This is the hollow motor shaft of a robot's wrist joint: 3,030 rpm, up to 0.35 N m from the brake, 68 N axial preload, greasy at the front. Positions in mm from the front end:
- 0–3, inside: seal, Ø13 outside
- 2.5–9.5: wave generator hub, bore 16, one flat 7.5 from the axis
- 16–20: lip seal for Ø17
- 22–27 and 45–50: ball bearings 17 × 26 × 5, inner rings Ø19.9 outside; the front one locates the shaft
- 31–43: rotor ring, bore 26
- 54–64: brake disc, bore 17, one flat 8 from the axis
- 60.6–65.1, inside: ball bearing, Ø14 outside
- 65.6–69.6: encoder ring, bore 16, on a 0.5 shim, with a radial set screw

A Ø9 tube turning at another speed passes right through. The motor's stator surrounds the rotor. We build 1,500 a year.

Seals and bearings want hard, true seats, so the shaft is C45, turned, milled, hardened and ground. Torque hardly matters: at the brake flat the wall is 1 mm, and 350 / (2π × 7.5² × 1) gives about 1 MPa.

Both ends are Ø16 and the bearing seats Ø17, so the motor bearings pass the ends freely. Shoulders of Ø19.3 stop the inner rings and stay inside their 19.9 mm rims. A Ø29 collar, 1.5 mm thick, stops the rotor, which is bonded on with 0.03 mm of play.

Flats drive the wave generator and brake disc, as their bores ask. Grooves 0.3 mm deep take snap rings in front of the wave generator and the front bearing. The encoder's set screw gets its own shallow flat.

The bore is 12 mm and leaves 1.5 mm round the tube. It widens to Ø13 for the seal and to Ø14 for the tube's bearing. The shaft ends at 69.1 mm, just inside the encoder ring.

The model, in CadQuery:

```python
"""Small motor shaft. z = 0 lies 44 mm behind the front end, where the joint's axis crosses that of its side port; z runs toward the encoder ring."""

import math
import cadquery as cq

JOINT_SIZES = dict(
    gear_front=(-58, -45), gear_back=(-24, -22),  # reducer's faces
    teeth=(11, 7),  # its inside
    rotor_r=(25.5, 13), stack_at=(-9.5, -11), stack=(13, 8),  # motor
    shaft_r=(12.5, 8.5), inner_r=(14.4, 9.95), wide=(7, 5),  # motor bearings
    bore_r=(9.5, 6), tube_r=(7.5, 4.5), tube_seal_r=(10.5, 6.5),  # shaft's bore; cable tube and its seal
    tube_rings=((8.7, 10.5, 4), (5.5, 7, 4.5)),  # the tube's bearing: radii of its rings, width
    rear=(12, 5), rear_t=(5, 4),  # rear plate's seat and thickness
    brake=(15, 11),  # brake
)
SEAT, REGISTER = -19, 2  # the adapter plate's seat; depth of pilots
FIT = 0.015
LEAD_IN = 0.5
EDGE = 0.3
BEARING_PRESS = 0.004
SNUG = 0.005
TUBE_SEAL = 3
SNAP_GROOVE = 1.3
SNAP_DEEP = 0.3
CAM_RECESS = 2.5
WAVE = 1.5
CODE = 4
READ_GAP = 0.5
READER = 0.9
PCB = 1.6
SHIM = 0.5
SET_FLAT = 0.2
END_STEP, FLAT = 0.5, 0.5  # the shaft's two ends, and its drive flats


class Module:
    """One size of joint, with the levels that follow from its sizes."""

    def __init__(j, k):
        size = {key: pair[k] for key, pair in JOINT_SIZES.items()}
        j.gear_front, j.gear_back, j.teeth = size["gear_front"], size["gear_back"], size["teeth"]
        j.rotor_r, j.stack_at, j.stack = size["rotor_r"], size["stack_at"], size["stack"]
        j.shaft_r, j.inner_r = size["shaft_r"], size["inner_r"]
        j.bore_r, j.tube_r, j.tube_seal_r = size["bore_r"], size["tube_r"], size["tube_seal_r"]
        j.brake_at = size["rear"] + size["rear_t"]
        j.wave_at = j.brake_at - 1.5 - WAVE
        j.rear_bearing = j.wave_at - size["wide"]
        j.end_r = j.shaft_r - END_STEP
        j.code_seat = j.brake_at + size["brake"] + 1.1
        j.motor_code = j.code_seat + SHIM
        _, j.steady_r, steady_wide = size["tube_rings"]
        j.steady_at = j.code_seat - steady_wide
        j.board = j.motor_code + CODE + READ_GAP + READER
        j.output_code = j.board + PCB + READER + READ_GAP


SMALL = Module(1)


def chamfered(corners):
    """The points of an outline whose corners are (r, z) or (r, z, chamfer)."""
    points = []
    for before, (r, z, *size), after in zip(corners[-1:] + corners[:-1], corners, corners[1:] + corners[:1]):
        for other in (before, after) if size else ():
            share = size[0] / math.dist((r, z), other[:2])
            points.append((r + (other[0] - r) * share, z + (other[1] - z) * share))
        if not size:
            points.append((r, z))
    return points


def half_section(corners):
    return cq.Workplane("XZ").polyline(chamfered(corners)).close()


def sleeve(r0, r1, z0, z1):
    return [(r0, z0), (r1, z0), (r1, z1), (r0, z1)]


def encoder_seats(j):
    """Radius and start of the flats for the encoder rings' set screws: the motor's ring, on this shaft, and the output's, on the tube that passes through.
    The shim under each ring is chosen to leave 0.5 +-0.05 between the ring and the sensor that reads it."""
    return (j.end_r - SET_FLAT, j.motor_code), (j.tube_r - SET_FLAT, j.output_code)


def set_screw_flat(r, z):
    return cq.Workplane("XY", origin=(r, 0, z)).box(1, 2 * r, 2 * CODE, centered=(False, True, False))


def shaft_ends(j):
    """Where the two flatted ends begin and end: the wave generator's, and that of brake hub and encoder ring."""
    return (j.gear_front + 1, j.gear_front + 1 + CAM_RECESS + j.teeth), (j.brake_at + 1, j.motor_code + CODE - 0.5)


def snap_grooves(j):
    """In front of the wave generator and of the front bearing: floor, rim, and both walls."""
    return [(r - SNAP_DEEP, r + 1, z - SNAP_GROOVE, z) for r, z in ((j.end_r, shaft_ends(j)[0][0] + CAM_RECESS), (j.shaft_r, j.gear_back))]


def motor_shaft_outline(j):
    (front, cam), (hub, back) = shaft_ends(j)
    shoulder_r, rotor, rotor_end, socket_r = j.inner_r - 0.3, j.stack_at - 2, j.stack_at + j.stack + 2, j.steady_r - BEARING_PRESS
    cam_r, seat_r = (r + BEARING_PRESS for r in (j.end_r, j.shaft_r))
    tail_r, ring_r = j.shaft_r - FIT, j.end_r - SNUG
    return [(j.tube_seal_r, front, EDGE), (cam_r, front, EDGE), (cam_r, cam), (seat_r, cam, EDGE), (seat_r, SEAT + REGISTER),
            (shoulder_r, SEAT + REGISTER), (shoulder_r, rotor - 1.5), (j.rotor_r + 1.5, rotor - 1.5), (j.rotor_r + 1.5, rotor),
            (j.rotor_r - FIT, rotor), (j.rotor_r - FIT, rotor_end, LEAD_IN), (shoulder_r, rotor_end), (shoulder_r, j.rear_bearing),
            (seat_r, j.rear_bearing), (seat_r, hub), (tail_r, hub), (tail_r, j.code_seat), (ring_r, j.code_seat), (ring_r, back, EDGE), (socket_r, back, EDGE),
            (socket_r, j.steady_at), (j.bore_r, j.steady_at), (j.bore_r, front + TUBE_SEAL), (j.tube_seal_r, front + TUBE_SEAL)]


j = SMALL

piece = half_section(motor_shaft_outline(j)).revolve(360, (0, 0, 0), (0, 1, 0))
for groove in snap_grooves(j):
    piece = piece.cut(half_section(sleeve(*groove)).revolve(360, (0, 0, 0), (0, 1, 0)))
for r, (z0, z1) in zip((j.end_r, j.shaft_r), shaft_ends(j)):
    piece = piece.cut(
        cq.Workplane("XY", origin=(r - FLAT, 0, z0)).box(2, j.shaft_r * 2, z1 - z0, centered=(False, True, False))
    )
piece = piece.cut(set_screw_flat(*encoder_seats(j)[0]))

result = piece
```
